A depth camera in a delivery robot's mast looks down at the floor ahead. We need the piece that holds it and closes the mast's opening around it.

Datum is the centre of the opening, on the inner face of the mast's 3 mm front wall. The opening is 109 wide and 64 high, with 29 mm corner radii. The camera is 99 wide, 25 high and 25 mm deep, with a lens window that stands 2.6 mm out of its front; it weighs 72 g, and looks 35 degrees below level. The middle of its back lies 29.5 mm behind the datum and 13 mm above it. It has two M3 threads in its back, 45 mm apart, and a plug between them.

A metal spine limits the room to 60 mm on either side and 46 mm behind the wall. Reflections must not reach the lenses, and nobody should see into the mast. No screws may show at the front. One a robot, 100 a year.

The camera sits at 35 degrees behind an upright wall, so the hood is a short tunnel with a slanted back. A mould for it would part simply at the rim, but would need slanted moving pins for the holes in the back, and 100 a year don't pay for that. So I print it in PA12 powder, then fill it and paint it dark, so that its walls reflect little light onto the lenses.

The tunnel's inside equals the opening, 109 x 64 mm, so no edge stands in the view. Its walls are 2.5 mm thick and end flat against the mast's inner face, where that rim is bonded; nothing shows in front. At 114 mm outside it passes between the spine's sides with 3 mm to spare on each.

The back is 2.5 mm thick. Where the camera sits, it lies exactly in the plane of the camera's back, which sets the viewing angle without adjustment; further down it stands upright, 2 mm short of the spine. Two 3.4 mm holes, 45 mm apart, take the camera's screws from behind, and a 14 x 10 mm window lets the plug through. For 72 g these walls are ample.

The part in FreeCAD (millimetres):

```python
"""Camera hood. The black well in which the tilted camera sits.

The origin is the robot's: the brief's datum lies at (0, -421.5, 731), -y points ahead and z up.
"""

import FreeCAD as App
import Part
from FreeCAD import Vector

WALL = 3
MAST_FRONT = -424.5
HOOD_Z, HOOD_W, HOOD_H, HOOD_R = 731, 109, 64, 29
CAMERA_HOLES = 22.5
CAMERA_TILT = 35
TILTED_AT = (-392, 744)

CLEAR = {3: 3.4, 4: 4.5, 5: 5.5, 6: 6.6, 8: 9}
LEFT = Vector(1, 0, 0)
TILTED = App.Placement(Vector(0, *TILTED_AT), App.Rotation(LEFT, 90 + CAMERA_TILT))


def rounded_block(width, height, radius, depth):
    """A block from the mouth back into the mast, with its four long edges rounded."""
    block = Part.makeBox(width, depth, height, Vector(-width / 2, mouth, HOOD_Z - height / 2))
    return block.makeFillet(radius, [e for e in block.Edges if e.BoundBox.YLength > depth / 2])


def ahead_of_camera(offset=0):
    """The space ahead of the tilted plane, moved along its normal by offset."""
    space = Part.makeBox(400, 400, 400, Vector(-200, -200, offset))
    return space.transformed(TILTED.toMatrix())


mouth = MAST_FRONT + WALL + 0.1
hood = rounded_block(HOOD_W + 5, HOOD_H + 5, HOOD_R + 2.5, 44)
room = rounded_block(HOOD_W, HOOD_H, HOOD_R, 41.5)
hood = hood.cut(room.common(ahead_of_camera()))
hood = hood.common(ahead_of_camera(-2.5))

# the camera's screws and plug
openings = [Part.makeCylinder(CLEAR[3] / 2, 8, Vector(x, 0, -4)) for x in (-CAMERA_HOLES, CAMERA_HOLES)]
openings.append(Part.makeBox(14, 10, 8, Vector(-7, -5, -4)))
for opening in openings:
    hood = hood.cut(opening.transformed(TILTED.toMatrix()))

result = hood.removeSplitter()
Part.show(result)
```
